- The front canopy of a spraying drone is open at the rear. This part closes that opening above the deck and backs a foam seal.
- Datum: deck surface at the centre line; x across, z up.
- The canopy's inside has these corners on each side: (169.6, 0), (169.6, 19.1), (152.3, 33.1), (129.3, 38.2), (88.7, 38.2), (58.4, 27.4), then level across the middle.
- The seal is 6 mm wide, and works squeezed to a 2.7 mm gap all round.
- Fore and aft there are 11.5 mm between the canopy's rear edge and a lid on the deck.
- It stays on the deck when the canopy lifts off.
- Load: only the seal's pressure. Sunlight, spray, daily rinsing.
- 2,000 a year.

A long, low wall with a wide rim is wanted, and almost no strength. A solid block 6 mm thick would be heavy and would sink as it cooled, so the part is a shallow tray, moulded in ASA, which stands sunlight unpainted.

Its outline runs 2.7 mm inside the canopy: 333.8 mm wide, 35.5 mm high at the shoulders and 24.7 mm in the middle. The tray is 6 mm deep overall, as wide as the seal, with a 1.6 mm face and a 1.6 mm rim.

The lower rim is a flat foot along the whole width, and is bonded to the deck, so no screws are needed. The closed face looks to the rear, where water arrives, and the hollow looks forward into the dry. Draft of 0.5° outside and 1° inside lets it leave a plain two-part mould.

CAD program (CadQuery, mm):

```python
"""Bulkhead. Shuts the front canopy's open rear, and carries its seal on the rim. Drawn flat: x across, y up from the deck."""

import math

import cadquery as cq

BULKHEAD_L = 6
BULKHEAD_WALL = 1.6
BULKHEAD = [(166.9, 0), (166.9, 17.8), (151.1, 30.6), (129, 35.5), (89.2, 35.5), (58.9, 24.7)]  # up from the deck


def whole(half):
    """A symmetric outline from its right half."""
    return [*half, *[(-x, y) for x, y in reversed(half)]]


def bulkhead_outline(z=0.0):
    return cq.Workplane("XY", origin=(0, 0, z)).polyline(whole(BULKHEAD)).close()


pocket_depth = BULKHEAD_L - BULKHEAD_WALL
floor_inset = BULKHEAD_WALL + pocket_depth * math.tan(math.radians(1))

pocket = cq.Solid.makeLoft(
    [
        bulkhead_outline(BULKHEAD_WALL).offset2D(-floor_inset, "intersection").val(),
        bulkhead_outline(BULKHEAD_L).offset2D(-BULKHEAD_WALL, "intersection").val(),
    ],
    True,
)

wall = bulkhead_outline().extrude(BULKHEAD_L, taper=0.5).cut(cq.Workplane(obj=pocket))

result = wall
```
